A quadcopter's camera goes up into a hood from below, and this part holds it there. Datum: ground under the aircraft's centre; y aft, z up, x across, in mm.

- Two bosses face down at x ±9.4, y −1, z 21.8, for 1.4 mm tapping screws.
- Camera board: 0.8 thick, 14 wide, 6 above and 7 below the lens axis. Its front face crosses that axis at y −6.3, z 29, and leans back so that the lens looks up 20°.
- Seats in the hood stop the board going forward and up.
- Foam strips, 1 x 1 x 6, are stuck on the board's back at x ±6.5, from 4.5 below to 1.5 above the axis. Squeeze them by a third.
- A second board, 11.6 wide, hangs 2.5 behind the first and reaches 9 below the axis, with wires at its foot.
- Knock on the lens: 10 N, straight back.
- 50,000 a year.

The board has to be caught at its foot and backed on both sides, while the second board hangs free between. That makes a flat plate with a ledge and two upright cheeks, all drawn one way, so it moulds in polypropylene without slides.

- The plate is 1.4 mm thick, with an ear and a 1.6 mm hole at each screw.
- The ledge slopes with the board and carries its foot. A lip, 1.3 mm high, keeps the foot from sliding forward.
- The cheeks stand behind the foam strips, 0.65 mm from the board, and reach as high as the strips do.
- Each cheek is 1 mm thick but 7.7 mm deep at its root. With half of 10 N at the lens axis, it sees about 4 MPa at its weakest section, halfway up.
- An opening 11.8 mm wide, open to the rear, lets the second board and its wires pass through the plate with 0.1 mm a side.

CAD program (FreeCAD, mm):

```python
"""Camera clamp. A ledge with a lip for the foot of the camera's board, and two cheeks that press it, through the foam, against lip and seats."""

from math import radians, tan
import FreeCAD as App
import Part
from FreeCAD import Vector

DRAFT = 1.3
SCREW_CLEAR = 1.6
CLAMP_SCREWS = [(-9.4, -1), (9.4, -1)]
CLAMP_Z = 21.8
CAMERA_TILT = 20
CAMERA = App.Placement(Vector(0, -6.3, 29), App.Rotation(Vector(1, 0, 0), 90 - CAMERA_TILT))
CAM_W = 14
CAM_DOWN = 7
CAM_T = 0.8
CLAMP_T, CLAMP_X, CLAMP_EAR_D = 1.4, 6, 3.8
CLAMP_FRONT, CLAMP_BACK, CLAMP_REACH, CLAMP_LIP = -10.4, 0.9, 1.5, 1.3
PAD_FITTED = 0.65


def drafted(x0, x1, y0, y1, z0, z1, angle=DRAFT):
    """The rectangle at z0, drawn out to z1; it narrows on the way by the angle."""
    wires = []
    for z in (z0, z1):
        d = (z - z0) * tan(radians(angle))
        wires.append(Part.makePolygon([
            Vector(x0 + d, y0 + d, z), Vector(x1 - d, y0 + d, z),
            Vector(x1 - d, y1 - d, z), Vector(x0 + d, y1 - d, z), Vector(x0 + d, y0 + d, z)]))
    return Part.makeLoft(wires, True, True)


def on_camera(up, forward):
    """(y, z) of a point in the camera's plane of symmetry."""
    point = CAMERA.multVec(Vector(0, up, forward))
    return point.y, point.z


def profile_solid(points, half_width):
    """The (y, z) profile, extruded half_width to each side of the plane of symmetry."""
    wire = Part.makePolygon([Vector(-half_width, y, z) for y, z in points + points[:1]])
    return Part.Face(wire).extrude(Vector(2 * half_width, 0, 0))


floor, ear_y = CLAMP_Z - CLAMP_T, CLAMP_SCREWS[0][1]
heel, toe = on_camera(-CAM_DOWN, -CAM_T), on_camera(-CAM_DOWN, 0)
root, tip = (on_camera(up, -CAM_T - PAD_FITTED) for up in (-CAM_DOWN, CLAMP_REACH))

plate = Part.makeBox(2 * (CLAMP_X + 2), CLAMP_BACK - CLAMP_FRONT, CLAMP_T,
                     Vector(-CLAMP_X - 2, CLAMP_FRONT, floor))
front_corners = [e for e in plate.Edges
                 if abs(e.CenterOfMass.y - CLAMP_FRONT) < 1e-4
                 and abs(abs(e.CenterOfMass.x) - CLAMP_X - 2) < 1e-4]
plate = plate.makeFillet(1, front_corners)

ear_x, ear_r, slot_y = CLAMP_SCREWS[1][0], (CLAMP_EAR_D - 0.1) / 2, ear_y - 0.1
right_low, right_high = Vector(ear_x, slot_y - ear_r, floor), Vector(ear_x, slot_y + ear_r, floor)
left_low, left_high = Vector(-ear_x, slot_y - ear_r, floor), Vector(-ear_x, slot_y + ear_r, floor)
slot = Part.Wire([
    Part.LineSegment(left_low, right_low).toShape(),
    Part.Arc(right_low, Vector(ear_x + ear_r, slot_y, floor), right_high).toShape(),
    Part.LineSegment(right_high, left_high).toShape(),
    Part.Arc(left_high, Vector(-ear_x - ear_r, slot_y, floor), left_low).toShape(),
])
ears = Part.Face(slot).extrude(Vector(0, 0, CLAMP_T))
plate = plate.fuse(ears).removeSplitter()

plate = plate.cut(Part.makeBox(2 * CLAMP_X - 0.2, 2 * CAM_W, CLAMP_T + 2,
                               Vector(-CLAMP_X + 0.1, heel[0] + 0.3, floor - 1)))
for x, y in CLAMP_SCREWS:
    plate = plate.cut(Part.makeCylinder(SCREW_CLEAR / 2, CLAMP_T + 2, Vector(x, y, floor - 1)))

ledge = profile_solid([(toe[0] - 1.1, CLAMP_Z), (heel[0] + 0.2, CLAMP_Z), (heel[0] + 0.2, heel[1]), heel, toe,
                       (toe[0] - 0.3, toe[1] + CLAMP_LIP), (toe[0] - 1, toe[1] + CLAMP_LIP)], CLAMP_X + 0.2)

cheeks = []
for side in (-1, 1):
    cheek = profile_solid([(root[0], CLAMP_Z), (CLAMP_BACK - 0.5, CLAMP_Z), (tip[0] + 1, tip[1]), tip, root], CAM_W)
    middle = side * (CLAMP_X + 0.5)
    wall = drafted(middle - 0.5, middle + 0.5, -CAM_W, CAM_W, CLAMP_Z, tip[1] + 1, DRAFT)
    cheeks.append(cheek.common(wall))

clamp = plate.multiFuse([ledge] + cheeks).removeSplitter()

result = clamp
Part.show(result)
```
